A robot's hood, formed from ABS sheet 4 mm thick, has an opening in its nose about 220 mm high, 190 mm wide at the bottom and 276 at the top. The part that fills it must let a depth camera, nearly a metre above the floor, look down at about 50 degrees below the horizontal. The camera has its own bracket; a clear pane of 62 x 26 x 2 mm sits in front of it, square to its line of sight and centred on it, and needs a seat. From outside the joint should disappear under paint. Only the pane's weight and cleaning by hand load it. Quantity: 300 a year.

To look down, the camera needs a face that looks down, so the nose is hollowed by about 40 mm under an overhanging brow. A hood formed upward over a tool could not release that brow. As a separate moulding, drawn along the nose's own direction, the brow is open.

I mould it in ABS with a 3 mm wall, even throughout, since it carries almost nothing. ABS also takes the same adhesive and paint as the hood.

The outline repeats the opening with 0.28 mm less all round, a gap that adhesive fills and paint covers. At that edge the surface runs flush into the hood's, and it deepens smoothly from there. The camera's opening in the brow has tapered walls and is drawn toward the inside with the core, so the tool needs no slide for it. The pane is bonded behind it. The core draws at about 59 degrees to the pane's axis, so through the 3 mm wall the opening slips 3 x tan 59° = 5 mm down the brow's slope. Centred on the pane's axis at the outer face, it would with its taper end 14.7 mm below the pane's centre, and the pane ends at 13: a slit of 1.7 mm would stay open to dust and water, with no seat along that edge. So the opening sits 4 mm forward, up the brow's slope. The pane then laps it by 2.3 mm below, 5 mm above and 3 mm at each end. Straight ahead of the camera the opening is clear from 5 mm below its axis to 8 mm above.

The model, in CadQuery:

```python
"""Nose scoop. Bonded flush into the hood and painted with it: the forming tool can't draw the brow.

The tables and surfaces are in the robot's frame: z up from the floor, the nose toward -y, u the angle round the body from the nose.
The finished part has its origin on the plain hood's surface, 974 mm above the floor; its z points out of the nose, 8 degrees above level, and its y up."""

import math
import cadquery as cq

WAIST = 40  # y of the widest line
BODY = [  # z, front, fullness in front, fullness behind
    (240, -350, 5.9, 4.6), (400, -351, 5.4, 4.5), (570, -342, 4.7, 4.35), (760, -324, 3.9, 4.2), (950, -308, 3.25, 4.1), (1200, -284, 2.4, 3.55)]
FLANK_AT, SIDE_LEAN, BACK_AT, REAR_LEAN = (240, 324), 3.7, (570, 370), 7  # z and half width, z and y of the back; both lean in, and more so at the top
SHOULDER = 9
SHOULDER_NOSE = 3
SCOOP_BROW, SCOOP_DEEP, SCOOP_END, SCOOP_D, SCOOP_W = 1006, 974, 815, 42, 122


def through(table, x, column=1):
    """A smooth curve through a table's rows that never overshoots them."""
    k = min(max(sum(row[0] < x for row in table) - 1, 0), len(table) - 2)
    rate = lambda i: (table[i + 1][column] - table[i][column]) / (table[i + 1][0] - table[i][0])

    def slope(i):
        p, q = rate(max(i - 1, 0)), rate(min(i, len(table) - 2))
        return 2 * p * q / (p + q) if p * q > 0 else 0

    h, a, b = table[k + 1][0] - table[k][0], table[k][column], table[k + 1][column]
    t = (x - table[k][0]) / h
    if not 0 <= t <= 1:
        return a + t * h * slope(k) if t < 0 else b + (t - 1) * h * slope(k + 1)
    return (1 + 2 * t) * (1 - t) ** 2 * a + t * (1 - t) ** 2 * h * slope(k) + t * t * (3 - 2 * t) * b + t * t * (t - 1) * h * slope(k + 1)


def ease(t):
    t = min(max(t, 0), 1)
    return t * t * (3 - 2 * t)


def ramp(t, soft):
    """Nought below zero and t above it, with a rounded knee."""
    return max(t, 0) if abs(t) >= soft else (t + soft) ** 2 / (4 * soft)


def girth(z):
    """Half width, front, rear and the two fullnesses of the body at a height."""
    top = ramp(z - 1000, 120)
    half = FLANK_AT[1] - math.tan(math.radians(SIDE_LEAN)) * (z - FLANK_AT[0]) - 0.065 * top
    rear = BACK_AT[1] - math.tan(math.radians(REAR_LEAN)) * (z - BACK_AT[0]) - 0.1 * top - 0.036 * ramp(530 - z, 60)
    return half, through(BODY, z), rear, through(BODY, z, 2), through(BODY, z, 3)


def steps(*marks):
    """From, step, to, step, to ...: evenly spaced values."""
    out = [marks[0]]
    for step, to in zip(marks[1::2], marks[2::2]):
        start, count = out[-1], max(round(abs(to - out[-1]) / step), 1)
        out += [start + (to - start) * k / count for k in range(1, count + 1)]
    return out


def plan(u, half, front, rear, n_front, n_rear, inset=0):
    """x, y on a rounded outline."""
    s, c = math.sin(math.radians(u)), math.cos(math.radians(u))
    depth, n = (WAIST - front, n_front) if c > 0 else (rear - WAIST, n_rear)
    r = (abs(s) ** n + abs(c) ** n) ** (-1 / n)
    return (half - inset) * r * s, WAIST - (depth - inset) * r * c


def off_nose(u):
    return abs((u + 180) % 360 - 180)


def dome(u, z):
    """A point of the plain hood."""
    inset = SHOULDER_NOSE + (SHOULDER - SHOULDER_NOSE) * ease(off_nose(u) / 70)
    return (*plan(u, *girth(z), inset), z)


def scoop(u, z):
    """A point of the nose, where it is scooped out under the downward camera."""
    x, y, z = dome(u, z)
    up = ramp((z - SCOOP_END) / (SCOOP_DEEP - SCOOP_END), 0.12)
    floor, ceiling = SCOOP_D * up ** 1.3, ramp((SCOOP_BROW - z) * SCOOP_D / (SCOOP_BROW - SCOOP_DEEP), 7)
    depth = floor - ramp(floor - ceiling, 12)
    return x, y + depth * ease((SCOOP_W * (0.78 + 0.28 * min(up, 1.1)) - abs(x)) / 56), z


def inward(surface, u, v, depth=0):
    """The point that lies depth under a surface, and the outward normal there."""
    at = lambda du, dv: cq.Vector(*surface(u + du, v + dv))
    dv = max(0.002, abs(v) / 2000)
    normal = (at(0.05, 0) - at(-0.05, 0)).cross(at(0, dv) - at(0, -dv)).normalized()
    return at(0, 0) - normal * depth, normal


def skin(surface, us, vs, depth):
    """The face that lies depth under a surface, lofted through one section for each v."""
    sections = [
        cq.Wire.assembleEdges([cq.Edge.makeSpline([inward(surface, u, v, depth)[0] for u in us], parameters=us)])
        for v in vs
    ]
    face = next(f for f in cq.Solid.makeLoft(sections).Faces() if f.geomType() == "BSPLINE")
    cubic = face._geomAdaptor().VDegree() <= 3  # only a cubic loft stays fair between its sections
    return face if cubic else skin(surface, us, [vs[0], (vs[0] + vs[1]) / 2, *vs[1:]], depth)


NOSE_LEAN = 8
SCOOP_WALL = 3
SCOOP_BOND = 0.28  # the adhesive's gap round the scoop, filled and painted over
SIGHT_SHIFT = 4  # how far up the brow's slope the camera's opening sits, so that the pane laps it all round

NOSE = cq.Plane(
    origin=dome(0, SCOOP_DEEP),
    xDir=(1, 0, 0),
    normal=(0, -math.cos(math.radians(NOSE_LEAN)), math.sin(math.radians(NOSE_LEAN))),
)


def nose_opening(less=0):
    top, low = (NOSE.toLocalCoords(cq.Vector(*dome(0, z))).y for z in (SCOOP_BROW + 10 - less, SCOOP_END - 18 + less))
    x_low, x_top = 0.78 * SCOOP_W - less, 1.13 * SCOOP_W - less
    return (
        cq.Workplane("XY", origin=(0, 0, -20))
        .polyline([(x_low, low), (x_top, top), (-x_top, top), (-x_low, low)])
        .close()
        .extrude(50, both=True)
        .edges("|Z").edges("<Y").fillet(45 - less)
        .edges("|Z").edges(">Y").fillet(16 - less)
    )


def sight():
    """The core for a camera's opening in a slanted wall: it draws along z, toward the inside."""
    point, normal = inward(scoop, 0, (SCOOP_BROW + SCOOP_DEEP) / 2 + 1)
    centre = NOSE.toLocalCoords(point + normal.cross(NOSE.xDir) * SIGHT_SHIFT)
    opening = cq.Sketch().rect(54, 17 * normal.dot(NOSE.zDir)).vertices().fillet(3)
    return (
        cq.Workplane(cq.Plane(origin=centre + cq.Vector(0, 0, 11), xDir=(1, 0, 0), normal=(0, 0, -1)))
        .placeSketch(opening)
        .extrude(28, taper=-1.5)
    )


def scoop_skin(depth):
    return NOSE.toLocalCoords(
        skin(scoop, steps(-39, 1.5, -10.5, 3.5, 10.5, 1.5, 39), steps(SCOOP_END - 42, 12, 953, 2.5, SCOOP_BROW + 32), depth)
    )


def height(solid):
    return solid.Center().z


# the wall between the scoop's outer and inner skins
nose = min(nose_opening(SCOOP_BOND).val().split(scoop_skin(0)).Solids(), key=height)
nose = max(nose.split(scoop_skin(SCOOP_WALL)).Solids(), key=height)

result = cq.Workplane(obj=nose).cut(sight())
```
